The forearm joins the robot's elbow housing to its wrist, and three drive shafts run through it, one inside the other.

Datum: the rear mounting face, and the forearm's axis.

- Rear: the housing has a 130 mm bore, 19 mm deep, and sixteen M10 threads on a 214 mm circle.
- The outer shaft is a 60 mm tube. Its bearing, 55 x 80 x 13, lies just behind the datum, with a 60 x 75 x 8 seal just ahead of it. A retainer ring, 104 mm across and 3 mm thick, holds the bearing from behind. It seats 13 mm behind the datum, with three M5 screws on a 92 mm circle.
- Front: a reducer seats at 695 mm. It reaches 45 mm into the forearm with a 156 mm pilot, and has sixteen M8 screws on a 178 mm circle.

The payload of 180 kg acts up to 1,400 mm ahead of the datum, and the 65 kg wrist at about 930. The roll axis twists the forearm with up to 2,500 N m. Every kilogram here loads two drives. IP54, with grease inside. 1,000 a year.

Weight counts twice here, so the forearm is aluminium. A hollow A356 sand casting makes tube and both flanges in one piece, and its core can rest in the open ends.

Between the ends it is a slim round tube, which suits bending and twisting from any side. It tapers from 162 to 148 mm outside, with an even wall of about 11 mm. At the thicker end the load at rest is about 2.7 kN m on a section modulus of 185,000 mm³: 15 MPa. At the slim end 2,500 N m of twist adds 8 MPa in shear.

The front widens to 198 mm round the reducer's seat. The rear flange is 238 mm across and 21 mm thick at its screws. Its 130 mm spigot is 13 mm long, and the rear bearing sits inside it, so it takes no extra length.

Both ends are machined to line up the shafts, and the outside is painted.

CAD program (CadQuery, mm):

```python
"""Forearm. The origin lies on its axis, 310 behind the rear mounting face; z points to the wrist."""

import math
import cadquery as cq

LEAD_IN = 0.5  # chamfer on seats, spigots and shaft ends
SLIP = 0.04
H6 = 0.01
DRILL_POINT = 140
FOREARM_X = 310
SPIGOT_X, SPIGOT_D, ROLL_X = 297, 130, 1005
SPIGOT_R = (SPIGOT_D - SLIP) / 2
SEAT_R = (80 + H6) / 2
FOREARM_SKIN = [(SPIGOT_R - LEAD_IN, SPIGOT_X), (SPIGOT_R, SPIGOT_X + LEAD_IN), (SPIGOT_R, FOREARM_X), (119, FOREARM_X), (119, 331),
                (95, 331), (95, 338 - 6 * 2 / 26), (93, 338), (92, 452),
                (81, 466), (74, 878), (92, 896), (93, 976), (99, 978), (99, ROLL_X)]  # radius, x
FOREARM_ROOM = [(31, SPIGOT_X), (31, 324), (78, 340), (80, 446), (70, 462), (63, 884), (75, 900),
                (75, ROLL_X - 48), (78, ROLL_X - 48), (78, ROLL_X - LEAD_IN), (78 + LEAD_IN, ROLL_X)]
FOREARM_BORES = [(SEAT_R + LEAD_IN, SPIGOT_X), (SEAT_R, SPIGOT_X + LEAD_IN), (SEAT_R, 310),  # bearing seat
                 (37.5 + LEAD_IN, 310), (37.5, 310 + LEAD_IN), (37.5, 320),  # seal seat
                 (34, 320), (34, 327)]  # shaft way
FOREARM_PAD, FOREARM_PAD_X, FOREARM_PAD_R = (44, 76), 934, 101  # cast pads, over and under the roll reducer's inner end


def spun(points, radius=0, between=(0, 0)):
    """The profile of (radius, z) revolved, its corners between two heights rounded."""
    points = [(0, points[0][1]), *points, (0, points[-1][1])]
    profile = cq.Sketch().polygon([*points, points[0]])
    if radius:
        corners = cq.selectors.BoxSelector((1, between[0], -1), (200, between[1], 1))
        profile = profile.vertices(corners).fillet(radius).reset()
    return cq.Workplane("XZ").placeSketch(profile).revolve(360, (0, 0, 0), (0, 1, 0))


def point_of(d):
    """The height of a drill's point."""
    return d / 2 / math.tan(math.radians(DRILL_POINT / 2))


def drilled(d, depth):
    """The room of a drilled hole, down from its origin."""
    hole = [(0, -depth - point_of(d)), (d / 2, -depth), (d / 2, 1), (0, 1)]
    return cq.Workplane("XZ").polyline(hole).close().revolve(360, (0, 0, 0), (0, 1, 0))


def tapped(d, pitch, depth):
    """The room of a tapped hole with its core drilled deeper, down from its origin."""
    thread = cq.Workplane("XY").workplane(offset=-depth).circle(d / 2).extrude(depth + 1)
    return drilled(d - pitch, depth + 2 * pitch).union(thread)


def ring(tool, plane, diameter, count, start):
    """The tool at each place of a bolt circle."""
    return cq.Workplane(plane).polarArray(diameter / 2, start, 360, count).eachpoint(lambda loc: tool.val().moved(loc), True)


# casting, with its turned faces and reducer pilot
forearm = spun(FOREARM_SKIN, 12, (400, 950))
for side in (1, -1):
    pad = cq.Sketch().rect(*FOREARM_PAD).vertices().fillet(8).reset()
    plane = cq.Plane((0, side * FOREARM_PAD_R, FOREARM_PAD_X), (1, 0, 0), (0, -side, 0))
    forearm = forearm.union(cq.Workplane(plane).placeSketch(pad).extrude(20, taper=-8))
forearm = forearm.cut(spun(FOREARM_ROOM, 8, (320, 950))).cut(spun(FOREARM_BORES))

# forearm screws
forearm = forearm.cut(
    cq.Workplane("XY", origin=(0, 0, FOREARM_X)).polarArray(214 / 2, 11.25, 360, 16).circle(11 / 2).extrude(21)
)

# retainer screws
retainer = cq.Plane((0, 0, SPIGOT_X), (1, 0, 0), (0, 0, -1))
forearm = forearm.cut(ring(tapped(5, 0.8, 11), retainer, 92, 3, 60))

# roll case screws
roll_reducer = cq.Plane((0, 0, ROLL_X), (1, 0, 0), (0, 0, 1))
forearm = forearm.cut(ring(tapped(8, 1.25, 23), roll_reducer, 178, 16, 11.25))

# zero mark: one of two dots that stand in line when their axis is at zero
zero_mark = cq.Plane((-99, 0, ROLL_X - 8), (0, 1, 0), (-1, 0, 0))
forearm = forearm.cut(cq.Workplane(obj=drilled(4, 2).val().moved(zero_mark.location)))

result = forearm
```
